- Turns the drive of a small motor through a right angle at 24 to 9, then passes it to a spur gear. Heights z are along its own axis; the motor's axis crosses it at z = 0.
- Axle: fixed steel pin, 2 mm; the gear turns on it at up to 3,600 rpm.
- Motor pinion: acetal, 9 teeth, module 0.5, 20°, shift +0.3, tip radius 2.85, lying from 4.4 to 9.4 mm from the pin's axis. The mesh is on the side z < 0.
- Driven gear: 36 teeth, shift −0.3, axis 11.9 mm away, face from z = −1.2 to 1.4; it needs 3 to 1.
- Supports: a 5 mm boss at z = −4.72 and a rib at −4.35, behind the mesh. Next gear on the pin: z = 2.0.
- Torque 0.0015 N m, greased.
- 10,000 yearly.

A crown gear tolerates the motor sitting a little far in or out, which a bevel pair would not. I mould it in PA6 against the acetal pinion.

The teeth can't start just anywhere. The pinion's base radius is 2.11 mm, which it reaches at 2.11 × 24 / 9 = 5.6 mm from the pin; further in there is no flank to roll on. So the 24 teeth run from 5.9 to 6.9 mm. Further out the flanks lean more, already 35° at the rim.

Their roots lie at z = −3.05, 0.2 mm below the pinion's tips. A 1.25 mm web carries them, and a short 5 mm hub takes the thrust.

The 12-tooth pinion stands on the web up to z = 1.9 and covers the driven gear's face. It is moulded in the same half as the crown, so both are concentric. The bore is 2.15 mm, with a lead-in at each end.

The model, in FreeCAD:

```python
"""Crown gear."""

from math import acos, cos, pi, radians, sin, tan

import FreeCAD as App
import Part
from FreeCAD import Vector

SIDES = (-1, 1)  # a spur tooth's two flanks
PIN_BORE = 2.15
MODULE, PRESSURE_ANGLE, BACKLASH = 0.5, 20, 0.1
MOTOR_TEETH, CROWN_TEETH = 9, 24
SMALL_TEETH = 12
SHIFT = 0.3
BORE_LEAD = 0.3
CROWN_Z = (-4.7, -4.3, -3.05, 1.9)  # hub, web, pinion, top
CROWN_TIPS = ((5.9, -2), (6.4, -1.87), (6.9, -1.95))  # radius and height; the contact ratio is 1.28, and 1.07 with 0.15 lost to play
PIN_HUB_D = 5
ORIGIN, AXIS = Vector(0, 0, 0), Vector(0, 0, 1)


def polar(r, angle, z):
    return Vector(r * cos(angle), r * sin(angle), z)


def involute(angle):
    return tan(angle) - angle


def half_tooth(teeth, shift, r):
    """Half the angle that an involute tooth takes at radius r."""
    alpha, pitch_r = radians(PRESSURE_ANGLE), MODULE * teeth / 2
    thickness = MODULE * (pi / 2 + 2 * shift * tan(alpha)) - BACKLASH / 2
    return thickness / (2 * pitch_r) + involute(alpha) - involute(acos(min(pitch_r * cos(alpha) / r, 1)))


def spur(teeth, shift, z):
    """A spur gear's outline at height z, with a tooth on +x."""
    pitch_r = MODULE * teeth / 2
    tip, root = pitch_r + MODULE * (1 + shift), pitch_r - MODULE * (1.25 - shift)
    start = max(pitch_r * cos(radians(PRESSURE_ANGLE)), root)
    radii = (start, (start + tip) / 2, tip)
    foot = half_tooth(teeth, shift, root)
    low, high = [[polar(r, s * half_tooth(teeth, shift, r), z) for r in radii] for s in SIDES]
    tooth = []
    if start > root:
        tooth.append(Part.LineSegment(polar(root, -foot, z), low[0]))
    tooth += [Part.Arc(*low), Part.Arc(low[2], Vector(tip, 0, z), high[2]), Part.Arc(*reversed(high))]
    if start > root:
        tooth.append(Part.LineSegment(high[0], polar(root, foot, z)))
    tooth.append(Part.Arc(polar(root, foot, z), polar(root, pi / teeth, z), polar(root, 2 * pi / teeth - foot, z)))
    edges = [curve.toShape().rotated(ORIGIN, AXIS, 360 * k / teeth) for k in range(teeth) for curve in tooth]
    return Part.Face(Part.Wire(edges))


def crown_section(r, tip_z):
    """A crown tooth at radius r: the rack that the motor's pinion rolls on there."""
    rolling = r * MOTOR_TEETH / CROWN_TEETH
    slope = tan(acos(MODULE * MOTOR_TEETH / 2 * cos(radians(PRESSURE_ANGLE)) / rolling))
    middle = pi * r / CROWN_TEETH - rolling * half_tooth(MOTOR_TEETH, SHIFT, rolling) - BACKLASH / 2
    foot, tip = (middle + (-z - rolling) * slope for z in (CROWN_Z[2], tip_z))
    points = [(-foot, CROWN_Z[2]), (foot, CROWN_Z[2]), (tip, tip_z), (-tip, tip_z)]
    return Part.makePolygon([Vector(r, y, z) for y, z in points + points[:1]])


def gear_bore(d, bottom, top):
    """A running bore with a lead-in at each end."""
    points = [(0, bottom), (d / 2 + 0.2, bottom), (d / 2, bottom + BORE_LEAD), (d / 2, top - BORE_LEAD), (d / 2 + 0.2, top), (0, top)]
    profile = Part.Face(Part.makePolygon([Vector(x, 0, z) for x, z in points + points[:1]]))
    return profile.revolve(ORIGIN, AXIS, 360)


hub, web, pinion, top = CROWN_Z
tooth = Part.makeLoft([crown_section(r, z) for r, z in CROWN_TIPS], True, True)

gear = Part.makeCylinder(PIN_HUB_D / 2, web - hub, Vector(0, 0, hub))
gear = gear.multiFuse(
    [Part.makeCylinder(CROWN_TIPS[-1][0] + 0.15, pinion - web, Vector(0, 0, web))]
    + [tooth.rotated(ORIGIN, AXIS, 360 * k / CROWN_TEETH) for k in range(CROWN_TEETH)]
    + [spur(SMALL_TEETH, SHIFT, pinion).extrude(Vector(0, 0, top - pinion))]
).removeSplitter()
gear = gear.cut(gear_bore(PIN_BORE, hub, top))

result = gear
Part.show(result)
```
